This is the lower body of a drone's lift-out battery, made 4,000 times a year. Its open rim is the datum. It holds a 5.7 kg cell block of 162 × 78 × 206 mm, with a protection board standing 36 mm higher. A head, 178 × 92 mm outside and 172 × 86 mm inside, closes the rim and carries the whole pack, at up to 1.9 g. The pack slides down a guide that narrows to 175.6 × 89.6 mm at 78 mm below the rim. On the broad front wall, 29 mm below the rim, sits a connector held by two M3 screws 56 mm apart, with its wires passing through the middle. Rubber shoes, 24 mm long, go on both lower ends; they reach 26 mm up the case and 7 mm below its floor. Crews drop it, rain wets it, and the cells demand a flame-retardant enclosure.

PC-ABS in a V0 grade resists knocks and flame, and welds to a head of the same plastic. I mould the case as one deep box, so there is no seam below the rim.

It measures 176 × 90 mm at the rim and is 249 mm deep, with 2.5 mm walls. A draft of 0.5° lets the deep core out and also helps in the guide: at its narrowest point the case has about 0.5 mm each side. More draft would pinch the cells, which at the floor have only 1.3 mm in front and behind.

The case's rim overlaps the head's by 2 mm. The cells pull with 5.7 × 9.81 × 1.9 = 106 N on about 1,000 mm² of weld, or 0.1 MPa.

Seven ribs stiffen the floor from outside. The lower ends are set back 1 mm so that the shoes' lips lie flush. That leaves 1.5 mm of wall and floor there, and a shallow band down the back leaves 1.7 mm, so the grade must hold its V0 rating at 1.5 mm. The connector gets two holes for heat-set inserts and a 22 mm wire passage.

CAD program (build123d, mm):

```python
"""Battery case."""

import math
from build123d import *

INSERT_HOLE = 4  # for M3 heat-set inserts
BATTERY_W, BATTERY_T, BATTERY_H, BATTERY_WALL = 176, 90, 249, 2.5
FLOOR_RIBS, FLOOR_RIB_H = range(-48, 49, 16), 3.5
SHOE_W = 24
SHOE_H = 26
SHOE_SUNK = 1
PLUG_Z = -29
PLUG_SCREWS = (-28, 28)


def tan(angle):
    return math.tan(math.radians(angle))


CUT = Mode.SUBTRACT
AXIS = [(0, 0)]


def oblong(width, length, radius, at=(0, 0)):
    with BuildSketch() as sketch:
        with Locations(at):
            RectangleRounded(width, length, radius) if radius else Rectangle(width, length)
    return sketch.sketch.face()


def pad(face, start, end, draft=0, mode=Mode.ADD, plane=Plane.XY):
    """Extrudes a sketch from one height over the plane to another; it narrows by the draft on its way."""
    face = face if face.normal_at().Z > 0 else -face
    rise = (0, 0, abs(end - start))
    solid = Solid.extrude_taper(face, rise, draft) if draft else Solid.extrude(face, rise)
    add(plane.offset(start).location * (solid if end > start else solid.mirror(Plane.XY)), mode=mode)


def bosses(spots, d, start, end, draft=0, mode=Mode.ADD, plane=Plane.XY):
    """Round bosses, d across at the start; they narrow by the draft toward the end."""
    height, base = abs(end - start), Plane((0, 0, start), z_dir=(0, 0, end - start))
    boss = Solid.make_cone(d / 2, d / 2 - height * tan(draft), height, base) if draft else Solid.make_cylinder(d / 2, height, base)
    add([plane.location * Pos(*spot) * boss for spot in spots], mode=mode)


def holes(spots, d, start, end, draft=0, plane=Plane.XY):
    bosses(spots, d, start, end, draft, CUT, plane)


BATTERY_FRONT = Plane((0, BATTERY_T / 2, 0), x_dir=(-1, 0, 0), z_dir=(0, 1, -tan(0.5)))  # the case's front wall, y up it


def battery_body(wall=0):
    with BuildPart() as body:
        pad(oblong(BATTERY_W - 2 * wall, BATTERY_T - 2 * wall, 9 - wall), 0, wall - BATTERY_H, 0.5)
    return body.part


def shoe_zone(side=1):
    return oblong(2 * SHOE_W, 2 * BATTERY_T, 0, (side * BATTERY_W / 2, 0))


cast = False

with BuildPart() as rebates:
    for s in (-1, 1):
        pad(shoe_zone(s), -BATTERY_H, SHOE_H - BATTERY_H)
    add(battery_body(SHOE_SUNK), mode=CUT)
with BuildPart() as case:
    add(battery_body())
    for x in FLOOR_RIBS:
        pad(oblong(2, BATTERY_T - 5, 0, (x, 0)), -BATTERY_H, -BATTERY_H - FLOOR_RIB_H, 2)
    bosses(AXIS, 7, -BATTERY_H, -BATTERY_H - FLOOR_RIB_H, 2)
    add([battery_body(BATTERY_WALL), rebates.part], mode=CUT)
    pad(oblong(26, 300, 12, (0, -275)), -0.8, 1, mode=CUT, plane=Plane(Rot(0, 0, 180) * BATTERY_FRONT.location))  # band down the back
    if not cast:
        holes([(x, PLUG_Z) for x in PLUG_SCREWS], INSERT_HOLE, -4, 1, plane=BATTERY_FRONT)
        holes([(0, PLUG_Z)], 22, -4, 1, plane=BATTERY_FRONT)

result = case.part
```
